This door closes the sample bay of a bench instrument that is hired out and roughly used. Sizes run from the cabinet's left face (x), the bench (z) and the plane of the door's rim.

- It covers an opening from x = 24 to 330, with flanges on both sides, whose faces lie 5 mm behind the rim plane. From x = 352 the cabinet's front lies in the rim plane. Room: x 0 to 362, z up to 381, and 45 mm forward of the rim plane.
- Two upright strips, 26 mm wide and centred at x = 22 and 328, are bonded inside. They carry the hinges and a magnet catch at x = 335, z = 200.
- The hinge pin stands at x = −4, 2.5 mm behind the rim plane. The door swings about 200° to the cabinet's side.
- A coded magnet, 26 mm deep, is glued inside at x = 280, z = 22 to 36. Its free end must stand 5.6 mm behind the rim plane.
- Fingers pull it open at the catch side, without a separate handle.
- 150 a year; no tool over €6,000.

A shell of this size in small numbers suits vacuum forming. I use painted ABS from 3.2 mm sheet, taken as 2.5 mm after stretching. The sides have 3° of draft so that it leaves the form.

The door is 346 × 360 mm. A flat foot band stands 23 mm forward. Its inner face is then 20.5 mm ahead of the rim plane, which is where the 26 mm magnet needs its back to be.

Above the band the front steps back to 15 mm and then curves forward towards the top. A waisted panel stands out from it between two curved creases, which stiffen the thin sheet. At the waist the panel is 6 mm proud. The door's free edge ends at x = 348, which leaves 14 mm for a fingertip. On a plain side it would find nothing to pull on: the draft lets it slip off forwards, and only a 4 mm slot leads behind the rim. So the free side has a notch with rounded corners, 14 mm deep from the rim, from z = 290 to 350, where the front stands 20 mm or more forward. It is routed when the rim is trimmed. Fingertips hook behind the front there, but a catch strip of full width would stop them 7 mm in. I ask the strip's designer to make it 10 mm narrower from z = 290 to 350, on the notch's side, which gives them 17 mm, and to leave its back solid there, so that no finger gets past it into the bay. A field of 29 shallow dimples, 2.5 mm across, marks the place beside the notch. Forming would blur them in this sheet, so they are drilled afterwards, about 1.5 mm deep. Forming can't make hinge bosses, so the inside stays smooth for the bonded strips.

The model, in build123d:

```python
"""Door."""

import math
from functools import cache
from build123d import *

CUT, COMMON = Mode.SUBTRACT, Mode.INTERSECT
WAY = {sign + axis: tuple(int(sign + "1") * (axis == k) for k in "xyz") for sign in "+-" for axis in "xyz"}


def place(x=0, y=0, z=0, up="+z", along=None):
    """A place whose z points up and whose x points along."""
    return Location(Plane((x, y, z), x_dir=WAY[along or ("+y" if up[1] == "x" else "+x")], z_dir=WAY[up]))


def across(axis, at):
    """The sketch plane square to an axis; its coordinates are the other two, in the order x, y, z."""
    return {"x": Plane.YZ.offset(at), "y": Plane.XZ.offset(-at), "z": Plane.XY.offset(at)}[axis]


def outline(corners):
    """A sketch through corners (u, v) or (u, v, radius)."""
    points, turns = [Vector(c[0], c[1]) for c in corners], []
    for k, (p, c) in enumerate(zip(points, corners)):
        back, on = (points[k - 1] - p).normalized(), (points[(k + 1) % len(points)] - p).normalized()
        r, half = (*c, 0)[2], math.radians(back.get_angle(on) / 2)
        turns.append((p + back * (r / math.tan(half)), p + (back + on).normalized() * (r / math.sin(half) - r), p + on * (r / math.tan(half))) if r else (p,))
    with BuildSketch() as sketch:
        with BuildLine():
            add([Edge.make_three_point_arc(*t) for t in turns if len(t) > 1] + [Edge.make_line(s[-1], t[0]) for s, t in zip(turns, turns[1:] + turns[:1]) if (s[-1] - t[0]).length > 1e-5])
        make_face()
    return sketch.sketch


def frame(u0, u1, v0, v1, r=0):
    return [(u0, v0, r), (u1, v0, r), (u1, v1, r), (u0, v1, r)]


def row(first, pitch, count):
    return [first + pitch * k for k in range(count)]


def either(middle, half):
    return (middle - half, middle + half)


def pad(axis, a, b, shape, mode=Mode.ADD):
    """Extrudes an outline from a to b along an axis."""
    sketch = outline(shape) if isinstance(shape, list) else shape
    extrude(across(axis, min(a, b)) * sketch, abs(b - a), dir=[float(axis == k) for k in "xyz"], mode=mode)


def block(x0, x1, y0, y1, z0, z1, mode=Mode.ADD, r=0):
    pad("z", z0, z1, frame(x0, x1, y0, y1, r), mode)


def spun(profile):
    """The solid that a profile (radius, z) sweeps about z."""
    with BuildPart() as part:
        revolve(Plane.XZ * outline(profile), Axis.Z)
    return part.part


def drafted(axis, a, b, shape, angle):
    """An outline at a, drawn to b with draft."""
    with BuildPart() as part:
        face = (across(axis, a) * (outline(shape) if isinstance(shape, list) else shape)).face()
        way = Vector([math.copysign(1, b - a) * (axis == k) for k in "xyz"])
        extrude(face if face.normal_at().dot(way) > 0 else -face, abs(b - a), taper=angle)
    return part.part


WIDTH = 562
TOP = 532
SPLIT = 352
SKIN = 2.5
DRAFT = 3
GLUE = 0.1
DOOR_X, DOOR_Z, DOOR_MID = (2, 348), (13, 373), 175
DISH_R, WAIST_R = 900, 204


def drilled(d, depth):
    return spun([(0, 0), (d / 2, 0), (d / 2, -depth), (0, -depth - 0.3 * d)])


def sink(hole, *at):
    """Cuts a hole at each place."""
    add([p * hole for p in at], mode=CUT)


def inward(corners, inset):
    with BuildSketch() as sketch:
        add(outline(corners))
        if inset:
            offset(amount=-inset)
    return sketch.sketch


@cache
def door_body(inset=0):
    """The door: a dished front over a flat foot band, and a waisted panel standing out between two creases."""
    low, high = DOOR_Z
    t = inset
    with BuildPart() as part:
        add(drafted("y", 0, -40, inward(frame(*DOOR_X, *DOOR_Z, 12), inset), DRAFT))
        pad("x", 0, SPLIT, [(1, low - 5), (t - 23, low - 5), (t - 23, 62 - 0.3 * t, 14 - t), (t - 15, 77 - 0.3 * t, 14 + t), (t - 15, 268, DISH_R + t), (t - 33, high + 5), (1, high + 5)], COMMON)
        fillet([e for e in part.edges() if e.bounding_box().max.Y < -5 and (e.bounding_box().size.X < 300 or not low + 10 < e.center().Z < high - 10)], 8 - t)
        with BuildPart(mode=Mode.PRIVATE) as panel:
            pad("x", *either(DOOR_MID, 135), [(-8, 70), (t - 14, 70), (t - 21, 170, 900 - t), (t - 21, 262, 700 + t), (t - 29, high - 12), (-8, high - 12)])
            crease = spun([(0, 0), (WAIST_R - 21 + 1.4 * t, 0), (WAIST_R + 19 + 1.4 * t, 40), (0, 40)])
            sink(crease, *[place(x, 0, 215, "-y") for x in either(DOOR_MID, WAIST_R + 48)])
        add(panel.part)
    return part.part


def hollowed(body, rim):
    """The skin of a cover; its trimmed rim stands just clear of what lies behind."""
    with BuildPart() as part:
        add(body())
        add(body(SKIN), mode=CUT)
        block(0, WIDTH + 1, rim - GLUE, rim + 1, 0, TOP + 5, CUT)
    return part.part


def dimples(middle, along, across_):
    """The mark beside the grip: a lens-shaped field of dots."""
    return [(middle[0] + a * along[0] + b * across_[0], middle[1] + a * along[1] + b * across_[1]) for b in range(-2, 3) for a in row(abs(b) - 6, 2, 7 - abs(b))]


with BuildPart() as part:
    add(hollowed(door_body, 0))
    pad("x", DOOR_X[1] - 8, DOOR_X[1] + 1, frame(-14, 6, 290, 350, 5), CUT)  # the grip: a notch in the free side, where fingertips hook behind the front
    spots = [place(x, -15.1 - max(0, z - 195) ** 2 / (2 * DISH_R), z, "-y") for x, z in dimples((310, 320), (0, 5), (9, 0))]
    sink(drilled(2.5, 1.2), *[at * Pos(0, 0, 0.4) for at in spots])

result = part.part
```
